- Covers the side opening of a robot's elbow, lets hoses in, and keeps a loose 60 mm hose from hooking behind the elbow's edges.
- Datum: forearm axis above the elbow axis; x forward, z up, in mm.
- Opening: x −94 to 176, z −253 to −90.
- M6 threads at (−66, −265), (−105, −85), (35, −72), (168, −78), (140, −263), (35, −264).
- M25 × 1.5 hose fittings enter at (−30, −202), (−15, −125), (−72, −112).
- A 17 mm liner is tied at (185, 70), running along x.
- Edges to guard: a motor hood back to x −338, the housing's top at z 212, and a joint flange at x 388 to 406 whose lowest point is z −157.
- The hose may push with 100 N. Inside is 10 mbar of purge air; outside are paint and solvent.
- 400 a year.

One flat plate can do all three jobs if its outline grows arms. Three wings run from the cover: back to x −335 along the hood, forward to x 402 beside the flange's lower edge, and up to z 224 above the housing. Their inner corners have large radii, mostly 40 to 60 mm, so the hose slides along instead of catching.

The plate is 8 mm 5052-H32. That gives the M25 × 1.5 fittings five turns of thread without welded bosses. It also carries the wings: 100 N at the rear tip acts 170 mm from the narrow root, which is 47 mm wide, and gives about 34 MPa.

The outline is laser-cut, and the fitting threads are made in a jig. Two 8 mm holes, 18 mm apart, take the liner's tie. Edges are broken by 0.4 mm on both sides, because hoses rub there, and the plate is powder-coated.

CAD program (build123d, mm):

```python
"""Elbow side plate. Closes the elbow housing; its three wings fend the hose off.

Drawn flat: x points forward and y down, so y is the brief's -z; the face at z = 0 lies on the housing.
"""

import math
from typing import NamedTuple
from build123d import *

def sin(angle):
    return math.sin(math.radians(angle))


def cos(angle):
    return math.cos(math.radians(angle))


def top(z, x=0.0, y=0.0):
    return Plane((x, y, z), (1, 0, 0), (0, 0, 1))


def under(z, x=0.0, y=0.0):
    return Plane((x, y, z), (1, 0, 0), (0, 0, -1))


def far(y, x=0.0, z=0.0):
    return Plane((x, y, z), (1, 0, 0), (0, 1, 0))


def flipped(points):
    """The same points, seen from the other side."""
    return [(x, -y) for x, y in points]


class Facing(NamedTuple):
    """A milled plane: a ring between two diameters, or a rectangle."""
    plane: Plane
    size: tuple
    round: bool = True
    stock: float = 4.5
    corner: float = 1


class EdgeBreak(NamedTuple):
    """A small chamfer round the outside of each cut face that lies in the plane, or round its slots."""
    plane: Plane
    slots: bool = False

    def loops(self, part):
        level = [face for face in part.faces().filter_by(GeomType.PLANE) if abs(self.plane.to_local_coords(face.center()).Z) < 0.01]
        level = [face for face in level if face.normal_at().dot(self.plane.z_dir) > 0.9999]
        if self.slots:
            return [wire for face in level for wire in face.inner_wires() if len(wire.edges()) > 2]
        return [face.outer_wire() for face in level]


class Bore(NamedTuple):
    """A round seat that runs into the metal from its plane; cored: the hole that is there before."""
    plane: Plane
    d: float
    depth: float
    cored: float = 0
    lead: float = 0.8


class Spigot(NamedTuple):
    """A round boss whose end lies in the plane; the metal round it is cleared to the diameter clear."""
    plane: Plane
    d: float
    depth: float
    clear: float
    lead: float = 0.8


class Holes(NamedTuple):
    """Like holes that start on a plane. kind: plain, tapped or reamed; head: a counterbore's diameter and depth; sink: a countersink's diameter; flare: the chamfer on a spot face's mouth, whose hole has its edge broken too."""
    plane: Plane
    points: list
    d: float
    depth: float
    kind: str = "plain"
    head: tuple = ()
    sink: float = 0
    flare: float = 0

    def places(self, lift=0.0):
        return [self.plane.location * Pos(x, y, lift) for x, y in self.points]


class Notches(NamedTuple):
    """Radial slots with round ends, evenly spaced from +X, that reach from one radius to another."""
    plane: Plane
    inner: float
    outer: float
    width: float
    depth: float
    count: int


PITCH = {3: 0.5, 4: 0.7, 5: 0.8, 6: 1, 8: 1.25, 10: 1.5, 12: 1.75, 14: 1.5, 16: 2, 20: 1.5, 25: 1.5}
CLEAR = {3: 3.4, 4: 4.5, 5: 5.5, 6: 6.6, 8: 9, 10: 11, 12: 13.5, 16: 17.5}
EDGE_BREAK = 0.4
ELBOW_SIDE = 158
SIDE_SCREWS = [(-66, -265), (-105, -85), (35, -72), (168, -78), (140, -263), (35, -264)]
SIDE_TAPS = Holes(far(ELBOW_SIDE), flipped(SIDE_SCREWS), 6, 15, "tapped")
SIDE_PLATE = 8
SIDE_GLANDS = Holes(top(SIDE_PLATE), flipped([(-30, -202), (-15, -125), (-72, -112)]), 25, SIDE_PLATE, "tapped")
WING_TIE = (185, 70)  # of the liner that runs to the wrist
BRACKET_SCREWS = [(0, -9), (0, 9)]
TIE_HOLE = 7


def outline(corners, radius=0.0, inset=0.0):
    """A polygon with rounded corners, drawn in by inset; a corner may bring a radius of its own."""
    area = sum(a[0] * b[1] - a[1] * b[0] for a, b in zip(corners, corners[1:] + corners[:1]))
    corners, bends = corners[::1 if area > 0 else -1], []
    for before, (x, y, *own), after in zip(corners[-1:] + corners[:-1], corners, corners[1:] + corners[:1]):
        back, on = (Vector(before[:2]) - Vector(x, y)).normalized(), (Vector(after[:2]) - Vector(x, y)).normalized()
        half, middle, convex = back.get_angle(on) / 2, (back + on).normalized(), math.copysign(1, on.cross(back).Z)
        corner, size = Vector(x, y) + middle * (convex * inset / sin(half)), max((own[0] if own else radius) - convex * inset, 0)
        reach = size * cos(half) / sin(half)
        bends.append([corner + back * reach, corner + middle * (size / sin(half) - size), corner + on * reach] if size else [corner])
    with BuildSketch() as shape:
        with BuildLine():
            for bend, following in zip(bends, bends[1:] + bends[:1]):
                if len(bend) == 3:
                    ThreePointArc(*bend)
                Line(bend[-1], following[0])
        make_face()
    return shape.sketch


def oblong(width, height, radius, x=0.0, y=0.0):
    with BuildSketch() as shape:
        with Locations((x, y)):
            RectangleRounded(width, height, radius)
    return shape.sketch


def pad(plane, shape, height, taper=0.0, edge=0.0):
    """The shape raised from a plane, with draft and a rounded top edge."""
    with BuildPart() as raised:
        extrude(shape, amount=height, taper=taper)
        if edge:
            fillet(raised.faces().sort_by(Axis.Z)[-1].edges(), edge)
    return plane.location * raised.part


def eased(profile):
    """A half section (r, z) in which a third number breaks that corner."""
    points = []
    for before, (r, z, *size), after in zip(profile[-1:] + profile[:-1], profile, profile[1:] + profile[:1]):
        for other in (before, after) if size else ():
            share = size[0] / math.dist((r, z), other[:2])
            points.append((r + (other[0] - r) * share, z + (other[1] - z) * share))
        if not size:
            points.append((r, z))
    return points


def turned(profile):
    with BuildPart() as round_part:
        with BuildSketch(Plane.XZ):
            Polygon(*eased(profile), align=None)
        revolve(axis=Axis.Z)
    return round_part.part


def tube(bore, outer, start, end):
    return turned([(bore / 2, start), (outer / 2, start), (outer / 2, end), (bore / 2, end)])


def cutter(feature):
    """What a machined feature takes away, about its own plane."""
    if isinstance(feature, Facing):
        return tube(*feature.size, 0, feature.stock) if feature.round else pad(Plane.XY, oblong(*feature.size, feature.corner), feature.stock)
    if isinstance(feature, Notches):
        with BuildSketch() as slots:
            with PolarLocations((feature.inner + feature.outer + feature.width) / 2, feature.count):
                SlotOverall(feature.outer + feature.width - feature.inner, feature.width)
        return pad(top(-feature.depth), slots.sketch, feature.depth)
    r, depth = feature.d / 2, feature.depth
    if isinstance(feature, Bore):
        mouth = [(r + feature.lead, 0), (r, -feature.lead)] if feature.lead else [(r, 0)]
        return turned([(0, 0), *mouth, (r, -depth), (0, -depth)])
    if isinstance(feature, Spigot):
        end = [(r, -feature.lead), (r - feature.lead, 0)] if feature.lead else [(r, 0)]
        return turned([(feature.clear / 2, 0), (feature.clear / 2, -depth), (r, -depth), *end])
    mouth, end = [(0, 0), (r, 0)], [(0, -depth)]
    if feature.head:
        mouth = [(0, 0), (feature.head[0] / 2, 0), (feature.head[0] / 2, -feature.head[1]), (r, -feature.head[1])]
    if feature.flare:
        mouth[1:2] = [(feature.head[0] / 2 + feature.flare, 0), (feature.head[0] / 2, -feature.flare)]
        mouth[-1] += (EDGE_BREAK,)
    if feature.sink:
        wide, sunk = feature.head or (feature.sink, 0)
        point = [(wide / 2, 0.3 * (wide - feature.sink) - sunk)] if feature.head else []  # of the drill that sinks the seat
        mouth = [(0, 1), (wide / 2, 1), *point, (feature.sink / 2, -sunk), (r, r - feature.sink / 2 - sunk)]
    if feature.kind == "tapped":
        pitch = PITCH[feature.d]
        end = [(r - pitch / 2, -depth), (r - pitch / 2, -depth - 2 * pitch), (0, -depth - 2 * pitch)]
    return turned([*mouth, (r, -depth), *end])


def machine(*features):
    """Cuts facings, seats and holes into the part that is being built."""
    tools = [(cutter(feature), feature.places() if isinstance(feature, Holes) else [feature.plane.location]) for feature in features]
    add([place * tool for tool, places in tools for place in places], mode=Mode.SUBTRACT)


def broken_edges(part, breaks):
    return [edge for feature in breaks for loop in feature.loops(part) for edge in loop.edges()]


def plate_breaks(thick, slots=False):
    return [EdgeBreak(under(0), slots), EdgeBreak(top(thick), slots)]


def plate(shape, thick, *hole_sets):
    """A flat piece; each set of holes is a diameter and its points."""
    with BuildPart() as flat:
        with BuildSketch():
            add(shape)
            for d, points in hole_sets:
                with Locations(*points):
                    Circle(d / 2, mode=Mode.SUBTRACT)
        extrude(amount=thick)
    return flat.part


def moved(points, by):
    return [(x + by[0], y + by[1]) for x, y in points]


def lift(z):
    return Pos(0, 0, z)


corners = [(-335, -152, 16), (-128, -146, 20), (-106, -280, 26), (186, -274, 26), (226, -212, 40), (402, -172, 8), (402, -150, 8), (245, -70, 60), (232, 110, 60),
           (300, 178, 8), (80, 228, 10), (130, 110, 60), (110, -52, 60), (-128, -52, 30), (-165, -100, 40), (-335, -112, 16)]
with BuildPart() as side:
    add(plate(outline([(x, -z, r) for x, z, r in corners]), SIDE_PLATE, (CLEAR[6], SIDE_TAPS.points), (TIE_HOLE + 1, flipped(moved(BRACKET_SCREWS, WING_TIE)))))
    chamfer(broken_edges(side.part, plate_breaks(SIDE_PLATE)), EDGE_BREAK)
    machine(SIDE_GLANDS)

result = side.part
```
